- Sits at the tip of a quadcopter's arm, under the two clamps that hold the motor's mounting plate to the tube, and ties their lower ends together.
- Datum: motor axis, +x outward along the arm.
- Clamp feet: 5 × 26.4 mm, centred at x = ±16. M2.5 screws run down through everything at (±16, ±10.5).
- Full thrust of 8.5 N lifts the motor plate and comes down these screws to the underside of this part.
- The motor's three leads turn in a loose bight just above, reaching x = 23.6, and need a guard against knocks from outside.
- Weight here lowers the arm's natural frequency, so keep it small.
- 4,000 a year, four to an aircraft. Used outdoors in the dry.

Thrust comes to 2.1 N a screw, and each nut bears straight through the sheet on to a clamp foot. The plate is squeezed there and hardly bent, so 1.5 mm carbon-epoxy laminate is ample, and it can be opened out between the screws. I rout it from flat sheet.

The body is 26.4 mm wide, flush with the clamps, and ends at x = −19.5, 1 mm past the inner clamp's face. Outward it widens to a rounded nose that reaches 27.5 mm, nearly 4 mm beyond the leads.

A 24 × 11 mm window and two 24 × 3.4 slots beside it leave ribs of about 2 mm. With a 10 × 5.5 slot in the nose, the openings save 463 mm² × 1.5 mm × 1.55 g/cm³ = 1.1 g, which leaves about 1.7 g at the tip.

CAD program (CadQuery, mm):

```python
"""Cage plate."""

import cadquery as cq

HOLE_M25 = 2.7
PLATE_T = 1.5
CLAMP_PITCH = 21
CAGE_CLAMP = 16  # each side of the motor
CAGE_W = 26.4
CAGE_BACK = 19.5
NOSE_ROOT, NOSE_TIP, NOSE_W, NOSE_END = 18.5, 22, 29, 27.5


def corners(x, y):
    return [(-x, -y), (x, -y), (x, y), (-x, y)]


CAGE_HOLES = corners(CAGE_CLAMP, CLAMP_PITCH / 2)


def cage_blank():
    return (
        cq.Workplane("XY")
        .moveTo(NOSE_TIP, NOSE_W / 2)
        .lineTo(NOSE_ROOT, CAGE_W / 2)
        .lineTo(-CAGE_BACK, CAGE_W / 2)
        .lineTo(-CAGE_BACK, -CAGE_W / 2)
        .lineTo(NOSE_ROOT, -CAGE_W / 2)
        .lineTo(NOSE_TIP, -NOSE_W / 2)
        .threePointArc((NOSE_END, 0), (NOSE_TIP, NOSE_W / 2))
        .close()
        .extrude(PLATE_T)
        .edges("|Z").edges("not >X").fillet(2)
        .edges("|Z").edges(">X").fillet(0.8)
    )


window = cq.Workplane("XY").rect(24, 11).extrude(PLATE_T).edges("|Z").fillet(3)

plate = (
    cage_blank()
    .cut(window)
    .faces(">Z").workplane(origin=(0, 0, 0))
    .pushPoints(CAGE_HOLES).hole(HOLE_M25)
    .pushPoints([(0, -9.3), (0, 9.3)]).slot2D(24, 3.4).cutThruAll()
    .pushPoints([(21.5, 0)]).slot2D(10, 5.5, 90).cutThruAll()
)

result = plate
```
